Links a hose boom's two supports on top of a swivel, so that both turn together.

Measured from the swivel's axis:
- Spindle: flat disc, 50 mm across, with a 24 mm pilot standing 10 mm high and four M5 threads on a 38 mm circle. A water pipe screws into the pilot and seals on its top face, which must stay free.
- Boom stay: round post, 14 mm across, 100 mm out, with an M8 thread in its foot.
- The hose pulls down at the boom's end, 1 m out, with 100 N. The stay then presses down with 1,000 N.

It stands in sun and spray. 200 are needed each year.

In effect this is a short cantilever: clamped on a 50 mm disc and pressed down 100 mm out. At the disc's edge the moment is 1,000 N × 75 mm = 75 N m. A flat plate of 10 mm 6061-T6, 58 mm wide there, has a section modulus of 967 mm³, so it sees 78 MPa, less than a third of its yield stress. Ten millimetres also brings its top flush with the pilot, and the pipe's seal stays free.

The moment falls toward the stay, so the plate tapers to 36 mm. The corners are rounded to 12 mm.

The laser cuts the outline. The 24 mm pilot hole is bored, because it centres the boom, and gets a small chamfer below to lead it on. The four 5.5 mm holes and the stay's 9 mm hole are simply drilled.

The part in CadQuery (millimetres):

```python
"""Turntable."""

import cadquery as cq

CLEAR = {3: 3.4, 4: 4.5, 5: 5.5, 6: 6.6, 8: 9, 10: 11}  # clearance holes
LEAD = 0.5  # lead-in chamfer
DISC_PCD = 38
PILOT_D = 24
TABLE_T = 10
TABLE_W = 58
TABLE_TIP_W = 36
STAY_X = 100

outline = [
    (-TABLE_W / 2, -TABLE_W / 2),
    (TABLE_W / 2, -TABLE_W / 2),
    (STAY_X + 16, -TABLE_TIP_W / 2),
    (STAY_X + 16, TABLE_TIP_W / 2),
    (TABLE_W / 2, TABLE_W / 2),
    (-TABLE_W / 2, TABLE_W / 2),
]

table = cq.Workplane("XY").polyline(outline).close().extrude(TABLE_T).edges("|Z").fillet(12)

# pilot bore, with its lead-in on the underside
table = table.faces(">Z").workplane(origin=(0, 0, 0)).hole(PILOT_D)
table = table.faces("<Z").edges(cq.selectors.NearestToPointSelector((0, 0, 0))).chamfer(LEAD)

# disc screws and stay
table = (
    table.faces(">Z")
    .workplane(origin=(0, 0, 0))
    .polarArray(DISC_PCD / 2, 45, 360, 4)
    .hole(CLEAR[5])
)
table = table.faces(">Z").workplane(origin=(STAY_X, 0, 0)).hole(CLEAR[8])

result = table
```
